Robots of ours carry a supply conduit, 65.4 mm in diameter, outside their arms. At three points on each robot it lies in a block with a half-round seat. You are to design the piece that closes over it.

The block's top face is level with the conduit's axis. It is 120 mm wide and 44 mm long along the conduit. Two M8 x 75 cap screws with washers 16 mm across and 1.6 mm thick, 96 mm apart, go down through your piece and the block. The arm's threads start 46 mm below the conduit's axis and are at least 16 mm deep; the screws are set in them with thread-locker.

Parts being cleaned pass close by, so nothing should catch on them. The swinging conduit pulls on the piece as the arm moves. Expect damp, cold and dust. Quantity: 600 a year.

The screw length sets the lugs. With lugs 16 mm high, a washer and 46 mm of block, an M8 x 75 screw reaches 11.4 mm into the arm, enough to hold and short of the thread's end. The lugs also put the screw heads well below the crown.

Over the conduit the piece rises to 44 mm, which leaves 11.3 mm of material at the top and 7.6 mm at the sides. Its shoulders are rounded to 24 mm, so a part that passes across the conduit slides off.

Width and length are 120 and 44 mm, flush with the block. The flat underside rests on the block's top face, so tightening cannot squash the conduit. The holes are 9 mm.

The screws must be tightened to 5 Nm only. That gives about 3 kN each, or 23 MPa under the washer. The 25 Nm usual for M8 would give 114 MPa, and acetal yields at about 65 MPa. Acetal also creeps, so the clamping force fades; the thread-locker then keeps the screws from backing out.

I use acetal, which is smooth against the conduit and untouched by damp. The profile, seat included, is routed in one outline from plate planed to 44 mm, and the two holes are drilled afterwards.

The edges at both ends are rounded to 2 mm, both over the crown and at the seat's mouths. Sharp edges would catch a part that passes along the conduit, and chafe the conduit where it swings. A rounding cutter follows the routed outline on each face of the plate; only the underside's edges stay square, where they meet the block.

The conduit also swings against the mouths of the block's seat. I ask the block's designer for the same 2 mm round there, and on the block's upright corners, which would otherwise stand 0.8 mm proud of mine.

The model, in OpenSCAD:

```openscad
// Holder cap.

$fn = 96;
eps = 0.01;

HOSE = 65.4;
HOLDER_HALF = 60;
HOLDER_HEIGHT = 46;
HOLDER_WIDTH = 44;
HOLDER_PITCH = 96;
HOLDER_LUG = 24;
HOLDER_ROUND = 2;  // on the edges of both ends, so that they neither catch passing parts nor chafe the hose

HOLDER_SCREWS = [-HOLDER_PITCH / 2, HOLDER_PITCH / 2];

lug_top = HOLDER_LUG - 8;
lug_round = 4;
top = HOLDER_HEIGHT - 2;
top_half = 28;
top_round = 24;
foot_half = 36.5;  // where the flank meets the lug
foot_round = 4.5;
lean = atan((foot_half - top_half) / (top - lug_top));  // of the flank, from upright

// The rounding of both ends, as [inset from the outline, position along the hose]
round_steps = 12;
rounding = [
    for (end = [-1, 1], i = [0 : round_steps])
        let (a = 90 * (end < 0 ? i : round_steps - i) / round_steps)
        [HOLDER_ROUND * (1 - sin(a)),
         end * (HOLDER_WIDTH / 2 - HOLDER_ROUND * (1 - cos(a)))]
];

function arc(centre, r, from, to) =
    let (steps = ceil(abs(to - from) / 360 * $fn))
    [for (i = [0 : steps])
        let (a = from + (to - from) * i / steps)
        centre + r * [cos(a), sin(a)]];

// Right half of the outline, from the split face up to the crown
function side(inset) = concat(
    [[HOLDER_HALF - inset, 0]],
    arc([HOLDER_HALF - lug_round, lug_top - lug_round],
        lug_round - inset, 0, 90),
    arc([foot_half + foot_round * tan(45 - lean / 2), lug_top + foot_round],
        foot_round + inset, 270, 180 + lean),
    arc([top_half - top_round * tan(45 - lean / 2), top - top_round],
        top_round - inset, lean, 90)
);

function outline(inset) =
    let (right = side(inset))
    concat(right, [for (i = [len(right) - 1 : -1 : 0]) [-right[i][0], right[i][1]]]);

// The outline along the hose, with the edges of both ends rounded
module body() {
    n = len(outline(0));
    last = len(rounding) - 1;
    points = [for (s = rounding) for (p = outline(s[0])) [p[0], p[1], s[1]]];
    walls = [
        for (k = [0 : last - 1], i = [0 : n - 1])
            let (j = (i + 1) % n, low = k * n, high = low + n)
            each [[low + i, high + i, high + j], [low + i, high + j, low + j]]
    ];
    ends = [
        [for (i = [0 : n - 1]) i],
        [for (i = [n - 1 : -1 : 0]) last * n + i]
    ];
    rotate([90, 0, 0])
        polyhedron(points = points, faces = concat(walls, ends), convexity = 6);
}

// Room for the hose, flared at both ends
module bore() {
    reach = HOLDER_WIDTH / 2 + eps;
    rotate([90, 0, 0])
        rotate_extrude()
            polygon(concat(
                [[0, -reach], [HOSE / 2 + HOLDER_ROUND, -reach]],
                [for (s = rounding) [HOSE / 2 + s[0], s[1]]],
                [[HOSE / 2 + HOLDER_ROUND, reach], [0, reach]]
            ));
}

// Half of a split clamp; the hose lies along Y on its face at height 0.
module holder_half() {
    difference() {
        body();
        bore();
        for (x = HOLDER_SCREWS)
            translate([x, 0, -eps])
                cylinder(d = 9, h = HOLDER_HEIGHT);
    }
}

holder_half();
```
